Enamelled motor wire must be kept off the steel of the stator slot it lies in, at 230 V and at the temperatures of insulation class F. The slot runs 30 mm along the stator. Measured from the stator's axis, its round foot, of 3.7 mm radius, starts at 25.5 mm; straight flanks then widen at 22.5° to each other up to 35.3 mm, where a 2 mm mouth opens outward. At both ends 3 mm of creepage is needed from wire to iron. A separate film wedge later closes the mouth, and its legs lie inside this lining down to a radius of 28.6 mm. With 16 slots to a motor, 320,000 are needed a year.

A single piece of film can cover both flanks and the foot, leaving no joint where wire might touch steel. Class F polyester laminate, 0.3 mm thick, is cut from the roll and folded hot into a U.

The fold follows the slot's round foot, so the film has one soft bend and no crease. It lies 0.02 mm off the steel and takes little of the winding's room. The legs run up to the top of the slot and stop there, leaving the mouth free for the wire. The wedge's legs then lap inside them by more than 6 mm.

The channel is 36 mm long. It stands out 3 mm at each end of the core, which is the creepage asked for, and also guards the wire where it turns over the slot's edge.

CAD program (CadQuery, mm):

```python
"""Slot insulator."""

from math import cos, radians, sin, tan
import cadquery as cq

STACK = 30
SLOTS = 16
TOOTH = 4
SLOT_FOOT = 25.5
SLOT_TOP = 35.3
FILM = 0.3
CUFF = 3
HALF_SLOT, SKIN = radians(180 / SLOTS), FILM / 2 + 0.02
LINER_FOLD = (SLOT_FOOT + SKIN, SKIN, SLOT_TOP - SKIN)


def slot_turn(crest, inset, end):
    """A U of film in the stator slot on the x axis, inset from the teeth: its round reaches to x = crest, its legs to x = end."""
    way = 1 if crest > end else -1
    radius = (crest * sin(HALF_SLOT) - TOOTH / 2 - inset) / (1 + way * sin(HALF_SLOT))
    touch = crest - radius * (way + sin(HALF_SLOT))

    def flank(x, side, out):
        """The point of a leg's middle line at x, moved square to the leg by out."""
        y = x * tan(HALF_SLOT) - (TOOTH / 2 + inset) / cos(HALF_SLOT)
        return (x - out * sin(HALF_SLOT), side * (y + out * cos(HALF_SLOT)))

    half = FILM / 2
    return (
        cq.Workplane("XY", origin=(0, 0, -CUFF))
        .moveTo(*flank(end, -1, half))
        .lineTo(*flank(touch, -1, half))
        .threePointArc((crest + way * half, 0), flank(touch, 1, half))
        .lineTo(*flank(end, 1, half))
        .lineTo(*flank(end, 1, -half))
        .lineTo(*flank(touch, 1, -half))
        .threePointArc((crest - way * half, 0), flank(touch, -1, -half))
        .lineTo(*flank(end, -1, -half))
        .close()
    )


def folded_film(crest, inset, end):
    """A channel of film that stands out of both ends of the core."""
    return slot_turn(crest, inset, end).extrude(STACK + 2 * CUFF)


result = folded_film(*LINER_FOLD)
```
